Design the axle for a twin-wheel swivel caster under the tail of a reach truck. One per truck, 120 a year.

A single upright blade, 25 mm thick with a 32 mm hole, stands between the wheels and carries the axle at its middle. The wheels are bought: 65 mm wide at the hub, with 30 mm bores and ball bearings of their own. Each needs 1 mm of end play in all between the blade and a 60 mm retaining washer, which an M12 screw holds on the axle's end. On a bad floor one wheel may carry the full 10 kN alone. Worn wheels are changed with hand tools while the axle stays in its blade.

The wheels bring their own bearings, so the axle stands still and only has to resist bending. The worst place is the blade's face: 10,000 N × 33 mm / 2,640 mm³ = 125 MPa. The load comes back at every floor joint, so I use 42CrMo4, turned from bar.

The middle is 32.05 mm across and is pressed into the 32 mm hole. Both ends are 29.96 mm: they pass through the hole when the axle is pressed in from one side, and the wheels slide on and off by hand. The thicker part stops within the blade, so it does not touch the hubs.

Each end reaches 66 mm past the blade, which is the wheel's 65 plus 1 mm of play. The washer is screwed against the axle's end face and cannot clamp the hub. Each end has an M12 thread 24 mm deep and a small lead-in chamfer.

The part in FreeCAD (millimetres):

```python
"""Caster axle."""

import FreeCAD as App
import Part
from FreeCAD import Vector

SIDES = (-1, 1)
PLATE = 25
CASTER_W = 65
CASTER_SEAT = 32
CASTER_BORE = 30
PITCH = {3: 0.5, 5: 0.8, 6: 1, 8: 1.25, 10: 1.5, 12: 1.75, 14: 2, 16: 2, 20: 2.5}


def drill(body, mouths, way, d, depth):
    """Holes whose mouths look the given way."""
    for mouth in mouths:
        body = body.cut(Part.makeCylinder(d / 2, depth, mouth, way * -1))
    return body


def tap(body, mouths, way, d, depth):
    """Blind threads, with the tapping drill two pitches deeper."""
    body = drill(body, mouths, way, d, depth)
    return drill(body, mouths, way, d - PITCH[d], depth + 2 * PITCH[d])


end, seat, d = PLATE / 2 + CASTER_W + 1, CASTER_SEAT + 0.05, CASTER_BORE - 0.04  # pressed into the blade; the wheels slide on
axle = Part.makeCylinder(seat / 2, PLATE - 2, Vector(0, 0, 1 - PLATE / 2))
pieces = []
for s in SIDES:
    way = Vector(0, 0, s)
    pieces.append(Part.makeCone(seat / 2, d / 2, 1, way * (PLATE / 2 - 1), way))
    pieces.append(Part.makeCylinder(d / 2, end - 1 - PLATE / 2, way * (PLATE / 2), way))
    pieces.append(Part.makeCone(d / 2, d / 2 - 1, 1, way * (end - 1), way))
axle = axle.multiFuse(pieces).removeSplitter()

for s in SIDES:
    axle = tap(axle, [Vector(0, 0, s * end)], Vector(0, 0, s), 12, 24)

result = axle
Part.show(result)
```
